- Holds the upper side of a thin plastic hood to a steel wall inside a truck, one bracket each side.
- Datum: x from the centre line, y forward from the truck's rear, z from the floor.
- The wall's rear face is at y = 617 and reaches x = 470. It is 3 mm sheet and can be welded.
- The hood's inner face is at x = 446 where its M6 screw comes in, at y = 450, z = 1,495. That face is 3 degrees off square to the wall, and narrows toward the rear. The screw reaches 6.9 past it.
- Room: a fan ends at z = 1,446 below. An electronics plate ends at x = 385.
- Load: someone leaning on the hood, 200 N sideways at the screw.
- Two per truck, 400 a year.

The screw sits 167 behind the wall, so the bracket is an angle: a foot on the wall and a long arm lying against the hood's inside. The bend is 93 degrees, not 90, so that the arm lies flat on the hood and the screw does not distort the plastic.

It is 6 mm S235, 40 wide, laser-cut and folded once. Leaning on the hood puts 200 N at about 155 from the bend: 31 N m on 40 x 6, 129 MPa, with under 2 mm of give.

Six millimetres also holds an M6 thread directly, so no nut has to be reached behind the hood. The hole is 14 from the arm's end.

The foot, about 60 long, spreads the weld on the thin wall. The piece is symmetrical across its width, so one bracket serves both sides.

CAD program (CadQuery, mm):

```python
"""Upper hood bracket, drawn about its own bend and not from the truck's datum.
x = 0 is the bend line in the flat and y = 0 the middle of the width. The foot runs toward -x, with its face at z = 6 on the wall, and the arm folds down toward -z."""

from math import acos, cos, degrees, radians, sin
import cadquery as cq

PLATE = 25
BULKHEAD_Y = 595
BAY_Y = BULKHEAD_Y + PLATE
HOOD_T = 3.5
FACE_LEAN = 11
HOOD_DRAFT = 3
HOOD_SCREWS, BRACKET_T = [(237, 960), (450, 1495)], 6
WALL_T = 3


def k_factor(radius, t):
    return 0.38 if radius <= t else 0.43 if radius <= 3 * t else 0.5


def allowance(angle, radius, t):
    return radians(abs(angle)) * (radius + k_factor(radius, t) * t)


# The bend turns the foot's normal onto that of the hood's drafted side.
angle = degrees(acos(-sin(radians(HOOD_DRAFT)) * cos(radians(FACE_LEAN))))
radius = BRACKET_T
outer = radius + BRACKET_T
pivot_x, pivot_z = -allowance(angle, radius, BRACKET_T) / 2, -radius

# From the end of the bend to the screw, along the arm.
drop = BAY_Y - WALL_T - BRACKET_T - radius - HOOD_SCREWS[1][0]
reach = (drop + (HOOD_T + BRACKET_T + radius) * cos(radians(angle))) / sin(radians(angle))


def bent(r, turn, along=0):
    """A point of the side view, r from the bend's pivot after a turn, then along the plate."""
    a = radians(turn)
    return pivot_x + r * sin(a) + along * cos(a), pivot_z + r * cos(a) - along * sin(a)


body = (
    cq.Workplane("XZ")
    .moveTo(-55, 0)
    .lineTo(*bent(radius, 0))
    .threePointArc(bent(radius, angle / 2), bent(radius, angle))
    .lineTo(*bent(radius, angle, reach + 14))
    .lineTo(*bent(outer, angle, reach + 14))
    .lineTo(*bent(outer, angle))
    .threePointArc(bent(outer, angle / 2), bent(outer, 0))
    .lineTo(-55, BRACKET_T)
    .close()
    .extrude(20, both=True)
)

# rounded corners of the foot and of the arm
body = body.faces("<X").edges("|Z").fillet(4)
body = body.faces("<Z").edges("not |Y").fillet(4)

# screw hole, square to the arm
x, z = bent(outer, angle, reach)
arm = cq.Plane(origin=(x, 0, z), xDir=(0, 1, 0), normal=(sin(radians(angle)), 0, cos(radians(angle))))
screw_hole = cq.Workplane(arm).circle(6 / 2).extrude(-BRACKET_T)

result = body.cut(screw_hole)
```
